- Job: closes the front of a 42 mm ornamental stepper motor, holds its front bush and carries a circuit board.
- Datum: front face of the motor's front yoke, on the rotor axis; x points to a 14 mm wide gap in the housing's rim.
- Yoke: flat front face round a 27 mm hole; the holder is glued to this face. A ring of claws reaches back from it, bore 23.4 mm from 1.3 mm behind the datum, where their bends end.
- Tape: strips 0.15 mm thick on the yoke's front face, from radius 14.6 mm outward. One, 5.5 mm wide, is centred at 36 degrees.
- Bush: 6 mm outside, 2.5 mm barrel, 9 mm collar on the rotor's side. The collar seats 2 mm behind the datum.
- Board: white, 29 mm disc with a tab to x = 20.3, its back 1 mm ahead of the datum, 1 mm thick. Three 2.3 mm holes at radius 11.8 mm, at -45, 45 and 167 degrees.
- Four 0.6 mm terminal pins pass through at x = 18.7, pitch 3 mm.
- Four soldered tails project 0.5 mm behind the board at x = 10, pitch 3.5 mm.
- Load: 10 N push along the shaft.
- 20 a year, indoors.

At twenty a year, a disc with a spigot, pegs and pockets on opposite faces suits printing. I sinter it from white nylon, which matches the board where its edge shows.

A 23.1 mm spigot, 2 mm long, centres it in the claws with 0.3 mm of play across. Between the claws' bends and its own chamfer only 0.4 mm of its length does so; the disc's seat on the yoke keeps it square. The bush's collar bears on the spigot's end, so a forward push on the shaft can't drive the bush out of its seat. The push then pulls on the glue between disc and yoke: 10 N on at least 88 mm², the ring from 27 to 29 mm, is about 0.11 MPa, which epoxy on rough sintered nylon bears easily. Printing won't hold a press fit, so the seat is reamed to 5.95 mm. It is 3 mm deep for the 2.5 mm barrel. Printed at its finished size, the seat would leave the reamer no sure stock, so the program draws it at 5.6 mm, with 0.35 mm across left to ream.

The disc is 1 mm thick, and an 11.8 mm wide tab runs into the rim's gap to support the board at the terminal pins. Their holes are 1.1 mm. Three 2 mm pegs locate the board; at 0.6 mm high they stay below its face. The solder tails get pockets of 2.6 mm, 1.4 mm deep, which run on into the spigot. The outer two also break through the disc beside the spigot, by about 1 mm; the tails end 0.5 mm ahead of the yoke's face, so they don't touch it. A small lug stands out at the disc's edge between 36 and 56 degrees, 0.2 mm clear of the yoke to let the tape under it.

CAD program (build123d, mm):

```python
"""Bearing holder."""

from math import cos, radians, sin
from build123d import *

PLAY = 0.1  # a side, added to the holes for the terminal pins
LOOSE = 0.3  # across a fit that is printed, laser-cut or bent
LEAD_IN = 0.3  # chamfer of the spigot's end
CLAW_BORE = 23.4  # an air gap of 0.7 takes up the play of laser-cut yokes and the scatter of folded claws
BUSH_D = 6
SPIGOT_D, SPIGOT_H = CLAW_BORE - LOOSE, 2  # centres the bearing holder in the claws
TERMINAL_D = 0.6
TERMINAL_X = 18.7
TERMINAL_PITCH = 3
TERMINAL_HOLE = TERMINAL_D + LOOSE
DISC_D = 29
HOLDER_T = 1
HOLDER_TAB_W = 11.8
HOLDER_LUG_R, HOLDER_LUG_ANGLES, HOLDER_LUG_LIFT = 15.3, (36, 56), 0.2
HOLDER_SEAT = BUSH_D - 0.05  # reamed; nylon needs more interference than a metal seat
REAM_STOCK = 0.35  # across, left in the printed seat for the reamer
TAIL_POCKET_D, TAIL_POCKET_DEPTH = 2.6, 1.4  # under the board's solder tails
PEG_R, PEG_ANGLES, PEG_HOLE, PEG_H = 11.8, (-45, 45, 167), 2.3, 0.6  # the pegs end below the board's face, as three dimples
BOARD_TAB_X = 20.3
PINS = 4
PIN_PITCH = 3.5
PIN_ROOT_X = 10
TERMINAL_YS = [(k - (PINS - 1) / 2) * TERMINAL_PITCH for k in range(PINS)]
PIN_YS = [(k - (PINS - 1) / 2) * PIN_PITCH for k in range(PINS)]
UP = (Align.CENTER, Align.CENTER, Align.MIN)
DOWN = (Align.CENTER, Align.CENTER, Align.MAX)
FROM_X = (Align.MIN, Align.CENTER)


def polar(r, angle):
    return r * cos(radians(angle)), r * sin(radians(angle))


def sector_outline(radius, start, end):
    with BuildSketch() as sector:
        with BuildLine():
            CenterArc((0, 0), radius, start, end - start)
            Polyline(polar(radius, end), (0, 0), polar(radius, start))
        make_face()
    return sector.sketch


seat = HOLDER_SEAT - REAM_STOCK  # as printed

lug = sector_outline(HOLDER_LUG_R, *HOLDER_LUG_ANGLES)
with BuildPart() as holder:
    with BuildSketch():
        Circle(DISC_D / 2)
        Rectangle(BOARD_TAB_X, HOLDER_TAB_W, align=FROM_X)
    extrude(amount=HOLDER_T)
    extrude(Pos(0, 0, HOLDER_LUG_LIFT) * lug, amount=HOLDER_T - HOLDER_LUG_LIFT, dir=(0, 0, 1))
    Cylinder(SPIGOT_D / 2, SPIGOT_H, align=DOWN)
    chamfer(holder.edges().sort_by(Axis.Z)[0], LEAD_IN)
    with Locations(*[(*polar(PEG_R, a), HOLDER_T) for a in PEG_ANGLES]):
        Cylinder((PEG_HOLE - LOOSE) / 2, PEG_H, align=UP)
    Hole(seat / 2)
    with Locations(*[(TERMINAL_X, y) for y in TERMINAL_YS]):
        Hole(TERMINAL_HOLE / 2 + PLAY)
    with Locations(*[(PIN_ROOT_X, y, HOLDER_T) for y in PIN_YS]):
        Cylinder(TAIL_POCKET_D / 2, TAIL_POCKET_DEPTH, align=DOWN, mode=Mode.SUBTRACT)

result = holder.part
```
